We need the part that hangs a worm gearmotor under the plastic floor of a ball feeder. 20,000 a year, indoors.

Datum: the output shaft's axis at x = y = 0, shaft pointing up.
- Gearbox face: 32 (x) × 46 (y) mm, centred at y = 8.5. M3 threads, 5 mm deep, at (±9, −8) and (±9, 25). A round bush, 10 mm across and 0.8 mm high, surrounds the shaft.
- Feeder floor: 8 mm above the gearbox face. Four bosses, 6.4 mm across, come down from it at (±25, −10.5) and (±25, 27.5), cored for 2.9 mm tapping screws driven from below. Their length will be set to suit your part.

The motor weighs 0.16 kg and reacts with up to 0.62 N m about the shaft.

The load is light: 0.62 N m on four bosses about 32 mm from the shaft is some 5 N each. What matters is a flat, stiff seat that keeps the shaft upright. I use 1.5 mm galvanised sheet, which needs no further coating. With no bends, one stroke of a compound die pierces and blanks it.

The outline is 62 × 50 mm with 4 mm corners, centred on the gearbox at y = 8.5. That leaves 4.3 mm of metal between each outer hole and the edge. All eight screw holes are 3.4 mm, which clears both M3 and 2.9 mm screws, so one punch size serves. The shaft hole is 11 mm, 0.5 mm clear of the bush all round; the screws locate the motor.

An M3 × 5 screw through 1.5 mm leaves 3.5 mm in the gearbox and cannot bottom in its 5 mm thread.

CAD program (build123d, mm):

```python
"""Motor plate."""

from build123d import *

PUNCHED = 3.4
MOTOR_PLATE_T = 1.5
MOTOR_PLATE_W, MOTOR_PLATE_L, MOTOR_PLATE_R, MOTOR_PLATE_Y = 62, 50, 4, 8.5
MOTOR_PLATE_SCREWS = [(x, MOTOR_PLATE_Y + y) for x in (-25, 25) for y in (-19, 19)]
FEED_MOTOR_SCREWS = [(x, MOTOR_PLATE_Y + y) for x in (-9, 9) for y in (-16.5, 16.5)]
FEED_BUSH_HOLE = 11
CUT = Mode.SUBTRACT

with BuildPart() as plate:
    with BuildSketch():
        with Locations((0, MOTOR_PLATE_Y)):
            RectangleRounded(MOTOR_PLATE_W, MOTOR_PLATE_L, MOTOR_PLATE_R)
        Circle(FEED_BUSH_HOLE / 2, mode=CUT)
        with Locations(*MOTOR_PLATE_SCREWS, *FEED_MOTOR_SCREWS):
            Circle(PUNCHED / 2, mode=CUT)
    extrude(amount=MOTOR_PLATE_T)

result = plate.part
```
